This is the rigid core of a touch-sensing robot fingertip; we need 600 a year, at 11 g or less. With x from the nose, y across and z from the nail side, the hand's 11.3 mm tongue reaches forward to x = 47.5 and turns on a 2 mm ISO 2338 pin at x = 51.5, z = 11.7; a second one at x = 51.5, z = 3.5 takes the hand's drive link. A sensor board, 41.6 × 13.4 mm from x = 2.1, lies at z = 7.5 with parts up to 2 mm high below it, two 1.4 mm pegs reaching 1 mm below it at (3.8, 0) and (41.6, 4.6), and M1.6 screws reaching 3.2 mm below it at (11.6, ±4.9) and (41.9, 1.5). A soft skin, the pad, covers the board and ends at x = 44 against a 17 × 15 mm section. Its edge is bonded to this part at z = 7.5 as far as x = 23.8 and at z = 5 behind that, where its skirts are 13.6 mm apart. A flat lead with a 2.5 × 0.3 mm plug enters from the tongue's side at y = -2.8, z = 7, through a 4.3 mm rubber seal 1.5 mm long; the skin's air space must breathe the same way. The nose takes 35 N toward the nail side.

35 N at the nose is 1.8 N m about the upper pin, so the lower one carries 220 N along the finger. I mill the backbone from 6061-T6 bar: it holds reamed pin holes and M1.6 threads, and 600 a year doesn't call for a casting tool.

The clevis has an 11.4 mm slot with its root at x = 47, and 2.8 mm cheeks. The lower hole runs out into the rounded back edge, which still leaves about 29 MPa of bearing stress.

The board gets a flat seat. Below it, a pocket 5.3 mm deep clears the components and saves about 4 g; its 1.6 mm corners suit a small cutter. The 2.2 mm floor alone, 11 mm wide, would see about 175 MPa at the collar, and the side walls relieve it.

The ledges for the skin at z = 5 end at the collar in inside corners, at x = 44, y = ±6.8. Sharp in all three directions, no cutter could leave them, so the ledge's edge against the collar has the same 0.8 mm radius as its front end, and a 1.6 mm cutter reaches both from the flank. I ask the pad's designer for a 0.8 mm round on the skirts' lower rear edges to match.

The lead passes a 3 mm bore that opens to a 4 mm seat, 1.6 mm deep, which squeezes the seal against a shoulder. A 1.25 mm vent runs above it. The peg holes are 1.6 mm wide and 1.5 mm deep, so the pegs don't bottom.

CAD program (CadQuery, mm):

```python
"""Backbone. The nail side, with the flat seat of the board on top and the clevis at its end."""

import math
import cadquery as cq

LENGTH, WIDTH, HEIGHT = 56, 17, 15
PAD_END = 44
CHINE_R, SHOULDER_R = 5.2, 2.4
SHANK = (WIDTH / 2, 0, CHINE_R, HEIGHT - SHOULDER_R, HEIGHT, WIDTH / 2 - CHINE_R, WIDTH / 2 - SHOULDER_R)
ROWS = [(0, 0.4, 8.3, 8.6, 9.0, 9.3, 0.1, 0.1),
        (1, 4.4, 5.7, 7.8, 9.8, 12.1, 0.5, 1.0),
        (3, 6.4, 4.3, 7.3, 11.4, 15.8, 1.0, 1.0),
        (6, 7.8, 2.9, 7.0, 12.4, 18.2, 1.8, 0.7),
        (10, 8.4, 1.8, 6.7, 13.8, 19.6, 2.6, 0.7),
        (13.5, 8.5, 1.1, 6.3, 14.7, 19.8, 3.1, 0.7),
        (17, 8.5, 0.5, 5.8, 14.3, 18.7, 3.3, 0.9),
        (20, 8.5, 0.2, 5.4, 13.5, 16.5, 3.3, 2.8),
        (23, 8.5, 0.0, 5.2, 12.8, 15.2, 3.3, 5.6),
        (28, *SHANK),
        (PAD_END, *SHANK)]
LOFT_SECTIONS, LOFT_BUNCHING = 34, 9
SEAM_FRONT, SEAM_REAR, SEAM_STEP = 7.5, 5, 23.8
SEAM_TOP_R, SEAM_FOOT_R = 1.5, 0.8
SLOT_WIDTH, SLOT_ROOT, SLOT_R = 11.4, 47, 0.5
END_R, SLOT_BREAK = 1, 0.2
PIN_D, PIN_X, PIN_A, PIN_B = 2, 51.5, 11.7, 3.5  # 2 H7, for the hand's ISO 2338 pins: A is the pivot, B takes the drive link
PIN_CHAMFER, PIN_DEBURR = 0.25, 0.1
LEAD_IN = 0.3
BULB_SCREW, REAR_SCREW = (11.6, 4.9), (41.9, 1.5)  # one on each side near the nose, one at the collar
SCREW_D = 1.6
PEGS = [(3.8, 0), (41.6, 4.6)]
PEG_HOLE = 1.6
PEG_DEPTH = 1.5
BOW_X = 8.8  # centre of the round front of pocket and board
HEM_R, FRONT_POCKET_R, POCKET_R, CORNER_R = 6.8, 3.2, 5.5, 1.6
FRONT_FLOOR, MAIN_FLOOR, POCKET_X = 5.2, 2.2, (16, 39.5)
TAP_DEPTH, TAP_DRILL_D, TAP_DRILL_DEPTH = 3.8, 1.25, 4.4
LEAD_Y, LEAD_BORE, SLEEVE_SEAT, SLEEVE_DEPTH = -2.8, 3, 4, 1.6
VENT_Z = 10.9
VENT_D = 1.25
SOCKET_SIZE = (3, 4, 1)
SEAT_Z = SEAM_FRONT
LEAD_Z = SEAT_Z - SOCKET_SIZE[2] / 2
BULB_SCREWS = [(BULB_SCREW[0], side * BULB_SCREW[1]) for side in (-1, 1)]
SCREWS = [*BULB_SCREWS, REAR_SCREW]


def row_at(x):
    """The sizes of the section at x, on smooth curves through ROWS."""
    knots, u = [math.sqrt(r[0]) for r in ROWS], math.sqrt(min(max(x, 0), PAD_END))
    k = min(sum(knot <= u for knot in knots), len(ROWS) - 1) - 1
    h = knots[k + 1] - knots[k]
    t = (u - knots[k]) / h

    def slope(i, c):
        p, q = ((ROWS[j + 1][c] - ROWS[j][c]) / (knots[j + 1] - knots[j]) for j in (max(i - 1, 0), min(i, len(ROWS) - 2)))
        return 2 * p * q / (p + q) if p * q > 0 else 0

    return [(1 - t) ** 2 * ((1 + 2 * t) * ROWS[k][c] + t * h * slope(k, c))
            + t * t * ((3 - 2 * t) * ROWS[k + 1][c] + (t - 1) * h * slope(k + 1, c)) for c in range(1, 8)]


def quarter_ellipse(start, corner, end):
    """From start to end, tangent to the lines that meet at corner."""
    to_start, to_end = corner - end, corner - start
    return cq.Edge.makeEllipse(to_start.Length, to_end.Length, pnt=start - to_start, dir=to_start.cross(to_end),
                               xdir=to_start, angle1=0, angle2=90)


def section(x):
    """Flat back, flanks and crown, joined by quarter ellipses."""
    half, back, chine, shoulder, crown, flat_back, flat_crown = row_at(x)
    near = [(flat_back, back), (half, back), (half, chine), (half, shoulder), (half, crown), (flat_crown, crown)]
    corners = [cq.Vector(x, y, z) for y, z in near] + [cq.Vector(x, -y, z) for y, z in near[::-1]]
    edges = []
    for k in range(0, 12, 3):
        edges += [cq.Edge.makeLine(corners[k - 1], corners[k]), quarter_ellipse(*corners[k:k + 3])]
    return cq.Wire.assembleEdges(edges)


def form():
    """The finger from nose to collar, lofted through sections that close up toward the nose."""
    run = math.sqrt((PAD_END + LOFT_BUNCHING) ** 2 - LOFT_BUNCHING ** 2)
    stations = [math.hypot(run * k / LOFT_SECTIONS, LOFT_BUNCHING) - LOFT_BUNCHING for k in range(LOFT_SECTIONS + 1)]
    return cq.Workplane(obj=cq.Solid.makeLoft([section(x) for x in stations]))


def pad_side():
    """All that lies on the pad's side of the seam."""
    return (
        cq.Workplane("XZ")
        .polyline([(-WIDTH, SEAM_FRONT), (SEAM_STEP, SEAM_FRONT), (SEAM_STEP, SEAM_REAR), (PAD_END, SEAM_REAR),
                   (PAD_END, 3 * HEIGHT), (-WIDTH, 3 * HEIGHT)])
        .close()
        .extrude(WIDTH, both=True)
        .edges(cq.selectors.NearestToPointSelector((SEAM_STEP, 0, SEAM_FRONT))).fillet(SEAM_TOP_R)
        .edges("|Y and <Z").fillet(SEAM_FOOT_R)  # both ends of the ledge, for a cutter from the flank
    )


def front_pocket():
    """A plan with a round front about BOW_X and a square rear."""
    return (
        cq.Workplane(origin=(0, 0, FRONT_FLOOR))
        .moveTo(BOW_X, -FRONT_POCKET_R)
        .lineTo(POCKET_X[0], -FRONT_POCKET_R)
        .lineTo(POCKET_X[0], FRONT_POCKET_R)
        .lineTo(BOW_X, FRONT_POCKET_R)
        .threePointArc((BOW_X - FRONT_POCKET_R, 0), (BOW_X, -FRONT_POCKET_R))
        .close()
        .extrude(SEAT_Z - FRONT_FLOOR)
    )


def main_pocket():
    """The room for the parts under the board, with the socket's bay beside the rear screw."""
    (front, rear), bay = POCKET_X, 2 * LEAD_Y + POCKET_R
    return (
        cq.Workplane(origin=(0, 0, MAIN_FLOOR))
        .polyline([(front, -POCKET_R), (PAD_END, -POCKET_R), (PAD_END, bay), (rear, bay), (rear, POCKET_R), (front, POCKET_R)])
        .close()
        .extrude(SEAT_Z - MAIN_FLOOR)
        .edges("|Z").fillet(CORNER_R)
    )


def make_clevis():
    """Collar and cheeks."""
    slot = (
        cq.Workplane(origin=(LENGTH, 0, HEIGHT / 2))
        .box(2 * (LENGTH - SLOT_ROOT), SLOT_WIDTH, HEIGHT + 2 * END_R)
        .edges("|Z").fillet(SLOT_R)
    )
    pins = (
        cq.Workplane("XZ")
        .pushPoints([(PIN_X, PIN_A), (PIN_X, PIN_B)])
        .circle(PIN_D / 2)
        .extrude(WIDTH, both=True)
    )
    clevis = (
        cq.Workplane(origin=(PAD_END, 0, 0))
        .box(LENGTH - PAD_END, WIDTH, HEIGHT, centered=(False, True, False))
        .edges("|X and <Z").fillet(CHINE_R)
        .edges("|X and >Z").fillet(SHOULDER_R)
        .faces(">X").edges().fillet(END_R)
        .cut(slot)
        .edges("|Z")
        .edges(cq.selectors.BoxSelector((LENGTH - 0.1, -SLOT_WIDTH / 2 - SLOT_R, 0),
                                        (LENGTH + 0.1, SLOT_WIDTH / 2 + SLOT_R, HEIGHT)))
        .chamfer(SLOT_BREAK)
        .cut(pins)
    )
    for side in (1, -1):
        for z in (PIN_A, PIN_B):
            outer = cq.Vector(PIN_X, side * (pin_mouth(z) - PIN_CHAMFER), z)
            inner = cq.Vector(PIN_X, side * (SLOT_WIDTH / 2 + PIN_DEBURR), z)
            clevis = (
                clevis
                .cut(cq.Solid.makeCone(PIN_D / 2, PIN_D, PIN_D / 2, outer, cq.Vector(0, side, 0)))
                .cut(cq.Solid.makeCone(PIN_D / 2, PIN_D, PIN_D / 2, inner, cq.Vector(0, -side, 0)))
            )
    return clevis


def pin_mouth(z):
    """Half the clevis's width at the height of a pin."""
    return WIDTH / 2 - CHINE_R + math.sqrt(CHINE_R ** 2 - max(CHINE_R - z, 0) ** 2)


# the waist behind the pad's skirts
waist = (
    cq.Workplane(origin=(POCKET_X[0], 0, SEAM_REAR))
    .box(PAD_END - POCKET_X[0], 2 * HEM_R, SEAT_Z - SEAM_REAR, centered=(False, True, False))
)

backbone = (
    form()
    .cut(pad_side())
    .union(make_clevis())
    .union(waist)
    .cut(front_pocket())
    .cut(main_pocket())
)

backbone = (
    backbone.copyWorkplane(cq.Workplane("XY", origin=(0, 0, SEAT_Z)))
    .pushPoints(SCREWS).hole(SCREW_D, TAP_DEPTH)  # M1.6
    .pushPoints(SCREWS).hole(TAP_DRILL_D, TAP_DRILL_DEPTH)
    .pushPoints(PEGS).cskHole(PEG_HOLE, PEG_HOLE + 2 * LEAD_IN, 90, PEG_DEPTH)
)

backbone = (
    backbone.copyWorkplane(cq.Workplane("YZ", origin=(SLOT_ROOT, 0, 0)))
    # the lead's way and the sleeve's seat
    .pushPoints([(LEAD_Y, LEAD_Z)]).hole(LEAD_BORE, SLOT_ROOT - PAD_END + CORNER_R)
    .pushPoints([(LEAD_Y, LEAD_Z)]).cskHole(SLEEVE_SEAT, SLEEVE_SEAT + 2 * LEAD_IN, 90, SLEEVE_DEPTH)
    # the vent of the room under the skin
    .pushPoints([(LEAD_Y, VENT_Z)]).hole(VENT_D, SLOT_ROOT - PAD_END)
)

result = backbone
```
